A single column carries the gas head of our evaporator, and this part holds the column upright on the chassis. Datum: the column's axis at the chassis floor's upper face, in mm.

The column is 25 in diameter and slides 45 by hand; its lower end is 1 up when lowered and 46 up when raised. A rubber ring of 1.5 cord sits in its 22.6 groove, 5 above that end, and must drag in this part so that the column does not drop. An M6 thumb screw from the rear, 62.5 up, clamps the column with 250 N. An 18 mm rack passes down through the column and the floor.

Three M4 screws come up through the floor on a 17.5 radius, equally spaced, one at the front. The rear wall is 23.5 behind the axis, with a 2.5 bend radius at its foot. The cover is 84 up.

Secured, the head brings 40 N at 97 forward. The lift is earthed through this part. We need 1,000 a year.

Guide length matters most, because the raised column has only its lower end in the socket. At 79 mm high, the socket holds 79 − 46 = 33 mm of it and stays 5 mm below the cover. The head's moment is 40 × 97 = 3,880 N mm, which over 33 mm puts about 120 N on each end of the guide.

I turn it from 45 mm aluminium 6061-T6 bar. The foot and bore are cut in one chucking, so the column stands square to the floor. The metal stays bare to pass the earth.

- The 25.1 mm bore gives the column 0.1 mm of play. It squeezes the ring from 1.5 to 1.25 mm, or 17%, for the drag.
- A flared mouth leads the ring in.
- The wall is almost 10 mm thick. It gives the thumb screw that much thread and leaves about 3 mm on both sides of the M4 holes, above the chamfer at the foot.
- A 2 mm chamfer round the foot clears the bend of the rear wall.

The model, in build123d:

```python
"""Column socket."""

import math
from build123d import *

FOOT_H = 6
CHASSIS_T = 2.5
FLOOR = FOOT_H + CHASSIS_T
COLUMN_D = 25
COLUMN_SEAT = COLUMN_D + 0.1
CLAMP_Z = 71
SOCKET_D, SOCKET_H, SOCKET_THREAD, SOCKET_MOUTH = 45, 79, 10, 0.6
SOCKET_CHAMFER = 2
SOCKET_SCREWS = [(17.5 * math.sin(a), -17.5 * math.cos(a)) for a in map(math.radians, (0, 120, 240))]
PITCHES = {3: 0.5, 4: 0.7, 5: 0.8, 6: 1}
ABOVE, BELOW = (Align.CENTER, Align.CENTER, Align.MIN), (Align.CENTER, Align.CENTER, Align.MAX)
CUT, FLIP = Mode.SUBTRACT, Rot(180, 0, 0)
BACK = Rot(-90, 0, 0)


def tan(degrees):
    return math.tan(math.radians(degrees))


def drilled(d, depth, point=True):
    """A hole down from the current places, ending in a 140 degree point."""
    Cylinder(d / 2, depth, align=BELOW, mode=CUT)
    if point:
        with Locations((0, 0, -depth)):
            Cone(0, d / 2, d / 2 * tan(20), align=BELOW, mode=CUT)


def tapped(d, depth, pitch=None):
    pitch = pitch or PITCHES[d]
    drilled(d, depth, point=False)
    drilled(d - pitch, depth + 1.7 * pitch)


with BuildPart() as socket:
    Cylinder(SOCKET_D / 2, SOCKET_H, align=ABOVE)
    chamfer(socket.edges().sort_by(Axis.Z)[0], SOCKET_CHAMFER)
    Hole(COLUMN_SEAT / 2)
    with Locations((0, 0, SOCKET_H)):
        Cone(COLUMN_SEAT / 2, COLUMN_SEAT / 2 + SOCKET_MOUTH, 2 * SOCKET_MOUTH, align=BELOW, mode=CUT)
    with Locations(*SOCKET_SCREWS), Locations(FLIP):
        tapped(4, SOCKET_THREAD)
    with Locations(Pos(0, 0, CLAMP_Z - FLOOR) * BACK):
        Cylinder(3, SOCKET_D, align=ABOVE, mode=CUT)

result = socket.part
```
